Three of these a year go crosswise under the floor of a rover's hull, to stiffen it below the batteries and clamp it to the side walls. The floor is a 5 mm plate, 432 mm wide; above it the walls' flanges have M5 threads 195 mm to each side of the centre line. The 13 kg of batteries jolt at up to 3 g, which is about 128 N spread over each rail, and rail and screw heads together must stay within 30 mm below the floor, over stony, dusty ground.

I need a low beam that spans 390 mm between the screws. A flat T-slot extrusion, 20 x 10 mm in 6063-T6, is bought by the length, so the work is one saw cut at 460 mm and two drilled holes.

Spread over the span, 128 N gives 128 × 390/8 = 6.2 Nm. With the slot taken off, the section has about 237 mm³, so the stress is 26 MPa. Alone it would sag about 1 mm, and the floor plate shares the load.

The slot faces down, and both 5.5 mm holes go through its middle. Since they are wider than the 5 mm slot, each screw needs a wide washer across the lips. With washer and button head the rail reaches 14 mm below the floor, about half the room. The ends run 14 mm past the hull on each side.

CAD program (CadQuery, mm):

```python
"""Floor rail, drawn along z from one end; +y is up, toward the floor."""

import cadquery as cq

SEAM_X = 195
RAIL_LENGTH = 460
CLEAR = {2: 2.4, 3: 3.4, 4: 4.5, 5: 5.5, 6: 6.6, 8: 8.5}
SIDES = (-1, 1)

RAIL_HOLES = [(0, s * SEAM_X) for s in SIDES]

half = [(10, 5), (10, -5), (2.5, -5), (2.5, -3.2), (5.8, -3.2), (5.8, -1.9), (3.5, 0.4)]

result = (
    cq.Workplane("XY")
    .polyline(half + [(-x, y) for x, y in half[::-1]])
    .close()
    .extrude(RAIL_LENGTH)
    .edges("|Z")
    .fillet(0.4)
    .copyWorkplane(cq.Workplane("XZ", origin=(0, -5, RAIL_LENGTH / 2)))
    .pushPoints(RAIL_HOLES)
    .hole(CLEAR[5])
)
```
